Please design the body that joins the two end shields of a servo motor and holds its stator. Lengths run rearward from its front face.

- Stator: a steel pack 74.09 mm across, from 41.5 to 126.5. Its front end winding measures 70.2 across. It goes in from the rear and must not turn under 12 N m, even at 100 °C.
- Shields: their shoulders are 163.5 apart. Each has a spigot 77.99 across and 7 long, with an O-ring of 2 mm cord. The protective earth passes from the rear shield through this part to the front one, by bare seats.
- Shield screws: M5, reaching 11.5 deep in front at (±28, ±34) from the axis, and 10 deep behind at (±34, ±28).
- Heat: about 85 W leaves mainly through this part.

The machine leaves a width of 95 mm. Dust and splashes reach the outside. We need 500 a year and have no foundry.

The screws lie 44 mm from the axis, so a round body around them would be about 99 mm wide. An 85 mm square with rounded corners fits and puts metal where the threads are. It is extruded in aluminium 6063-T6, which conducts heat well, then sawn, turned, tapped and painted on the outside only: end faces, bores and threads stay bare, for the earth and for the fits.

The stator seat is 74 mm, with 5.5 mm of wall at the flats. A 72 mm shoulder, 5 long, stops the pack yet lets the end winding through. A 6 mm cone guides it in from the rear.

Heating to 100 °C costs 0.065 of the 0.09 mm shrink fit. Two grooves, 6 wide and 74.3 across, therefore hold retaining compound.

Both ends are bored to 78 mm, with a 1.5 mm lead-in so that the O-rings are not cut. The M5 threads are 13.5 deep, past the longest screw. The corners are turned down to 99 mm over the front 122.5.

CAD program (CadQuery, mm):

```python
"""Housing. z = 0 is its front face, and z points rearward. Names that end in _AT count from the front shield's mounting face, which lies FLANGE_T further forward."""

import math
import cadquery as cq

BODY = 85  # across the flats
CORNER_D = 105  # over the corners, at the rear
WAIST_D = 99  # the corners are turned down to this
WAIST_END_AT = 133
RUNOUT_R = 40
HOUSING_END_AT = 174
FLANGE_T = 10.5
SCREW_SPAN_SHORT, SCREW_SPAN_LONG = 56, 68  # shield screws: upright in front; those at the rear lie crosswise
TAP_DRILL = {3: 2.5, 4: 3.3, 5: 4.2, 6: 5}
DRILL_POINT = 118
HOUSING_THREAD, HOUSING_DRILL = 13.5, 16  # depths
SPIGOT_D = 78
O_RING_LEAD, O_RING_LEAD_L = 0.6, 1.5
STATOR_D = 74
SHEET = 0.5
SHEETS = 170
STACK_L = SHEETS * SHEET
STACK_AT = 52
STACK_END_AT = STACK_AT + STACK_L
SHOULDER_D, SHOULDER_L = 72, 5
SEAT_LEAD_L, SEAT_RELIEF_W = 6, 1.5
BOND_D, BOND_W, BOND_FROM = 74.3, 6, (20, 59)  # grooves for retaining compound, from the front of the stack
RELIEF_DEPTH = 0.25


def corners(across, high):
    return [(i * across / 2, j * high / 2) for i, j in ((1, 1), (-1, 1), (-1, -1), (1, -1))]


FRONT_SCREWS = corners(SCREW_SPAN_SHORT, SCREW_SPAN_LONG)
REAR_SCREWS = corners(SCREW_SPAN_LONG, SCREW_SPAN_SHORT)
HOUSING_L = HOUSING_END_AT - FLANGE_T


def half_section(points):
    """The outline of a round piece, from (radius, z) points."""
    return cq.Workplane("XZ").polyline(points).close()


def tapped_hole(size, thread, drill):
    """A blind tapped hole from z = 0 downward: its thread, the drilled end and the drill's point."""
    core = TAP_DRILL[size] / 2
    point = core / math.tan(math.radians(DRILL_POINT / 2))
    return half_section(
        [(0, 0), (size / 2, 0), (size / 2, -thread), (core, -thread), (core, -drill), (0, -drill - point)]
    ).revolve(360, (0, 0, 0), (0, 1, 0))


def housing_bore():
    """(radius, z) along the housing's bore, from the front."""
    wide, seat, front, rear = SPIGOT_D / 2, STATOR_D / 2, STACK_AT - FLANGE_T, STACK_END_AT - FLANGE_T
    return [(wide + O_RING_LEAD, 0), (wide, O_RING_LEAD_L), (wide, front - SHOULDER_L), (SHOULDER_D / 2, front - SHOULDER_L), (SHOULDER_D / 2, front),
            (seat, front), (seat, rear), (wide, rear + SEAT_LEAD_L), (wide, HOUSING_L - O_RING_LEAD_L), (wide + O_RING_LEAD, HOUSING_L)]


def runout(rise):
    """How far the waist's run-out has come when it has risen by so much."""
    return math.sqrt(RUNOUT_R**2 - (RUNOUT_R - rise) ** 2)


def groove(diameter, width, z):
    return cq.Workplane("XY", origin=(0, 0, z)).circle(diameter / 2).extrude(width)


waist, end, rise = WAIST_D / 2, WAIST_END_AT - FLANGE_T, CORNER_D - WAIST_D
turned_off = (
    cq.Workplane("XZ")
    .moveTo(waist + rise, end + runout(rise))
    .lineTo(waist + rise, 0)
    .lineTo(waist, 0)
    .lineTo(waist, end)
    .tangentArcPoint((waist + rise, end + runout(rise)), relative=False)
    .close()
    .revolve(360, (0, 0, 0), (0, 1, 0))
)
bore = half_section([(0, 0), *housing_bore(), (0, HOUSING_L)]).revolve(360, (0, 0, 0), (0, 1, 0))

housing = (
    cq.Workplane("XY")
    .rect(BODY, BODY)
    .extrude(HOUSING_L)
    .intersect(cq.Workplane("XY").circle(CORNER_D / 2).extrude(HOUSING_L))
    .cut(turned_off)
    .cut(bore)
    .cut(groove(STATOR_D + 2 * RELIEF_DEPTH, SEAT_RELIEF_W, STACK_AT - FLANGE_T))
)
for start in BOND_FROM:
    housing = housing.cut(groove(BOND_D, BOND_W, STACK_AT - FLANGE_T + start))

hole = tapped_hole(5, HOUSING_THREAD, HOUSING_DRILL)
front_hole = hole.rotate((0, 0, 0), (1, 0, 0), 180)
for x, y in FRONT_SCREWS:
    housing = housing.cut(front_hole.translate((x, y, 0)))
for x, y in REAR_SCREWS:
    housing = housing.cut(hole.translate((x, y, HOUSING_L)))

result = housing
```
